This is the upright spine of a wheeled reception robot, standing on a 9.53 mm steel deck whose top is 199.5 mm above the floor. All heights here are from the floor. A shoulder beam bolts to its rear face with M6 screws 22 mm apart at 1,262 and 1,296 mm, into a nut plate 38 × 52 × 9.53 mm that drops inside from the top. Pairs of M4 screws, 28 mm apart, pass from back to front at 476, 874, 981, 1,068, 1,194, 1,230 and 1,278 mm to clamp shells and screen. Electronics hang on single M3 screws along the middle of all four faces. The worst load is a 40 N push at 1,345 mm, where the robot tips. Weight up high makes that worse. Indoor use; 30 a year.

The column must be stiff enough for a 40 N push, take screws on four flat faces and weigh little. Square steel tube does all three, and S235 welds to the deck. I saw 50.8 mm tube with a 2.4 mm wall to 1,106.5 mm, then drill and tap it in a jig.

At the foot the push gives 40 × 1.145 = 46 N m. With a section modulus of about 6,650 mm³ the stress is 7 MPa, so the wall can be thin; the tube weighs about 3.9 kg. The wall is still as thick as an M3 nut, so the electronics' M3 threads are tapped straight into it.

The inside is 46 mm wide and lets the 38 mm nut plate drop in. The M6 holes go through the rear wall only: the screws clamp that wall against the plate and can't crush the tube. The M4 holes, 4.5 mm, pass both walls.

The part in CadQuery (millimetres):

```python
"""Column."""

import cadquery as cq

SCREEN_Z = 1212
DECK_Z = 190
DECK_T = 9.53
COLUMN = 50.8
COLUMN_WALL = 2.4
COLUMN_R = 6
COLUMN_TOP = 1306
COLUMN_FOOT = DECK_Z + DECK_T
TIE_X = 14
COLUMN_SCREW = 3  # tapped in its wall, which is as thick as their nut of ISO 4032
FORMERS = {"Skirt": 476, "Hip": 874, "Rib": 1068, "Chest": 1278}
WAIST_TIE = 981
DRIVER, DRIVER_Z, CONVERTER, CONVERTER_Z, JUNCTION, JUNCTION_Z, EAR = (45, 72, 22), 315, (46, 64, 22), 540, (40, 40, 16), 310, 7
TRAY_SCREWS = (532, 655, 700, 819)
POWER_TRAY_SCREWS = 70
BOARDS = {"Power board": (100, 130, 675), "Controller board": (100, 100, 592)}  # width, height, and height above the floor
PANEL_Z = 790
PANEL_LEG = 25
SPEAKER_Z = 1140
SPEAKER_PITCH = 42
SCREEN_TIE = 18
BEAM_BOLTS = ((-11, 11), (1262, 1296))
CLEAR = {2: 2.4, 2.5: 2.9, 3: 3.4, 4: 4.5, 5: 5.5, 6: 6.6, 8: 9}


def both(size):
    return -size, size


def grid(xs, zs):
    """Every point with these coordinates."""
    return [(x, z) for z in zs for x in xs]


def holes(d, points, plane, origin, depth):
    return cq.Workplane(plane, origin=origin).pushPoints(points).circle(d / 2).extrude(depth)


def ear(box):
    return box[1] / 2 + EAR


def column_holes():
    """Holes from the column's foot: for the shells' ties through both walls, for the beam in the rear wall, and threads by the way they are drilled."""
    def at(xs, heights):
        return grid(xs, [z - COLUMN_FOOT for z in heights])

    through = at(both(TIE_X), [*FORMERS.values(), WAIST_TIE, SCREEN_Z - SCREEN_TIE, SCREEN_Z + SCREEN_TIE])
    pairs = ((JUNCTION_Z, ear(JUNCTION)), (CONVERTER_Z, ear(CONVERTER)), (BOARDS["Power board"][2], POWER_TRAY_SCREWS), (PANEL_Z, PANEL_LEG), (SPEAKER_Z, SPEAKER_PITCH / 2))
    behind = [z + y for z, apart in pairs for y in both(apart)]
    sides = [DRIVER_Z + y for y in both(ear(DRIVER))]
    return through, at(*BEAM_BOLTS), at([0], TRAY_SCREWS), at([0], behind), at([0], sides)


def make_column():
    through, beam, front, behind, sides = column_holes()
    half = COLUMN / 2
    height = COLUMN_TOP - COLUMN_FOOT
    bore = (
        cq.Workplane("XY")
        .rect(COLUMN - 2 * COLUMN_WALL, COLUMN - 2 * COLUMN_WALL)
        .extrude(height)
        .edges("|Z")
        .fillet(COLUMN_R - COLUMN_WALL)
    )
    return (
        cq.Workplane("XY")
        .rect(COLUMN, COLUMN)
        .extrude(height)
        .edges("|Z")
        .fillet(COLUMN_R)
        .cut(bore)
        .cut(holes(CLEAR[4], through, "XZ", (0, half, 0), COLUMN))
        .cut(holes(CLEAR[6], beam, "XZ", (0, half, 0), COLUMN_WALL))
        .cut(holes(COLUMN_SCREW, front, "XZ", (0, COLUMN_WALL - half, 0), COLUMN_WALL))
        .cut(holes(COLUMN_SCREW, behind, "XZ", (0, half, 0), COLUMN_WALL))
        .cut(holes(COLUMN_SCREW, sides, "YZ", (-half, 0, 0), COLUMN))
    )


result = make_column()
```
